This part closes the hub of a 5 kg hexacopter from below, ties its six arms together and carries the landing gear; 50 are needed a year, and the shop can't extract carbon or glass dust. Measured from the hub axis with x along an arm, twelve clamps, each 28 mm across its arm and 10 mm along it, stand on top at radii 39 and 93 mm at 60 degree steps, with M3 screws 11 mm either side of each arm's axis, and they must keep their places while the hub is put together; four leg brackets bolt up from below with M3 screws at (±39.2, ±41.1) and (±71.0, ±61.8) mm. Each arm brings 7.7 N m of bending, a skid 353 mm below can be knocked sideways with 50 N, and motor leads arriving at radius 34 mm must get down to the battery.

Twelve clamps and four brackets all meet one flat face or the other, so this is a plate, routed from phenolic laminate because carbon or glass sheet would make dust we can't extract. It is 216 mm across, which leaves 10 mm of plate outside the outer clamps. The brackets pry at it when a skid is knocked, so I make it 3 mm thick; I estimate a peak near 46 MPa, still to be tested.

Each clamp drops into a pocket 0.5 mm deep and 10.2 mm wide, which fixes it along the arm. The pocket is 30.4 mm long, so that its rounded corners, left by a 3 mm cutter, stay clear of the clamp's square ends. A 44 mm hole in the middle takes the leads down. Ten 20 mm windows between the arms save weight. Two slots, four 4 mm holes and two shallow notches in the rim complete it.

The model, in FreeCAD:

```python
"""Lower plate."""

import math
import FreeCAD as App
import Part
from FreeCAD import Vector

ARMS = 6
M3_HOLE = 3.2
THICK_T = 3  # of the plate, which carries the legs
EDGE_R = 2  # on the corners of the notches in the rim
HUB_CLAMP_T = 10  # of both clamps in the hub, whose grip carries an arm's whole bending moment
CLAMP_PITCH = 22
ROOT_CLAMP_R, HUB_CLAMP_R = 39, 93
HUB_D = 216
NOTCH_MOUTH, NOTCH_FLOOR, NOTCH_AT = 54, 36, 99
RIM_WINDOW_D, RIM_WINDOW_AT, RIM_WINDOW_ANGLES = 20, 89, (30, 150, 210, 330)
LOWER_SLOT, LOWER_SLOT_AT, LOWER_HOLE_D, LOWER_HOLE_PITCH = (20, 4), 78, 4, 37
LOWER_EYE_D, LOWER_WINDOW_D, LOWER_WINDOW_AT = 44, 20, 53
POCKET_L, POCKET_PLAY, POCKET_CORNER, POCKET_DEPTH = 30.4, 0.2, 1.6, 0.5  # locates a clamp on the lower plate
STRUT_AT = (79, 67)  # in plan, where the axis of a leg's strut leaves the foot of its bracket
STRUT_SPLAY = 33
BRACKET_SCREWS = (-47.5, -9.5)

ORIGIN = Vector(0, 0, 0)
Z = Vector(0, 0, 1)


def sin(degrees):
    return math.sin(math.radians(degrees))


def cos(degrees):
    return math.cos(math.radians(degrees))


ARM_ANGLES = [360 / ARMS * k for k in range(ARMS)]
HUB_CLAMPS = (ROOT_CLAMP_R, HUB_CLAMP_R)
CORNERS = [(1, 1), (-1, 1), (-1, -1), (1, -1)]


def mirrored(x, y):
    return [(sx * x, sy * y) for sx, sy in CORNERS]


def turned(x, y, angle):
    return x * cos(angle) - y * sin(angle), x * sin(angle) + y * cos(angle)


def along_bracket(s):
    """The point in plan that lies s outward of a strut's axis, along its bracket."""
    return STRUT_AT[0] + s * cos(STRUT_SPLAY), STRUT_AT[1] + s * sin(STRUT_SPLAY)


def clamp_holes(radii):
    return [(r, side * CLAMP_PITCH / 2) for r in radii for side in (1, -1)]


def hub_holes():
    return [turned(*hole, angle) for angle in ARM_ANGLES for hole in clamp_holes(HUB_CLAMPS)]


def bracket_holes():
    return [spot for s in BRACKET_SCREWS for spot in mirrored(*along_bracket(s))]


def upright_edges(shape, height):
    return [e for e in shape.Edges if e.BoundBox.ZLength > height / 2]


def clamp_pockets():
    width = HUB_CLAMP_T + POCKET_PLAY
    pocket = Part.makeBox(width, POCKET_L, POCKET_DEPTH, Vector(-width / 2, -POCKET_L / 2, THICK_T - POCKET_DEPTH))
    pocket = pocket.makeFillet(POCKET_CORNER, upright_edges(pocket, POCKET_DEPTH))
    return [pocket.translated(Vector(radius, 0, 0)).rotated(ORIGIN, Z, angle) for radius in HUB_CLAMPS for angle in ARM_ANGLES]


def drill(spots, diameter):
    return [Part.makeCylinder(diameter / 2, THICK_T, Vector(x, y, 0)) for x, y in spots]


def slot(length, width, y):
    r = width / 2
    x = length / 2 - r
    outline = Part.Wire([
        Part.LineSegment(Vector(-x, y - r, 0), Vector(x, y - r, 0)).toShape(),
        Part.Arc(Vector(x, y - r, 0), Vector(x + r, y, 0), Vector(x, y + r, 0)).toShape(),
        Part.LineSegment(Vector(x, y + r, 0), Vector(-x, y + r, 0)).toShape(),
        Part.Arc(Vector(-x, y + r, 0), Vector(-x - r, y, 0), Vector(-x, y - r, 0)).toShape(),
    ])
    return Part.Face(outline).extrude(Vector(0, 0, THICK_T))


# The notch runs on past the rim at the same slope, to twice its depth
notch_end, notch_end_at = NOTCH_MOUTH - NOTCH_FLOOR / 2, HUB_D - NOTCH_AT
notch = Part.Face(Part.makePolygon([
    Vector(-NOTCH_FLOOR / 2, NOTCH_AT, 0),
    Vector(NOTCH_FLOOR / 2, NOTCH_AT, 0),
    Vector(notch_end, notch_end_at, 0),
    Vector(-notch_end, notch_end_at, 0),
    Vector(-NOTCH_FLOOR / 2, NOTCH_AT, 0),
])).extrude(Vector(0, 0, THICK_T))

# Turned so that the seam of the rim falls within a notch
plate = Part.makeCylinder(HUB_D / 2, THICK_T).rotated(ORIGIN, Z, 90)
plate = plate.cut([notch, notch.rotated(ORIGIN, Z, 180)])
plate = plate.makeFillet(EDGE_R, upright_edges(plate, THICK_T))

openings = drill([(0, 0)], LOWER_EYE_D)
openings += drill([turned(LOWER_WINDOW_AT, 0, angle + 180 / ARMS) for angle in ARM_ANGLES], LOWER_WINDOW_D)
openings += drill([turned(RIM_WINDOW_AT, 0, angle) for angle in RIM_WINDOW_ANGLES], RIM_WINDOW_D)
openings += [slot(*LOWER_SLOT, y) for y in (LOWER_SLOT_AT, -LOWER_SLOT_AT)]
plate = plate.cut(openings)

plate = plate.cut(clamp_pockets())

holes = drill(mirrored(LOWER_HOLE_PITCH / 2, LOWER_SLOT_AT), LOWER_HOLE_D)
holes += drill(hub_holes() + bracket_holes(), M3_HOLE)
plate = plate.cut(holes)

result = plate
Part.show(result)
```
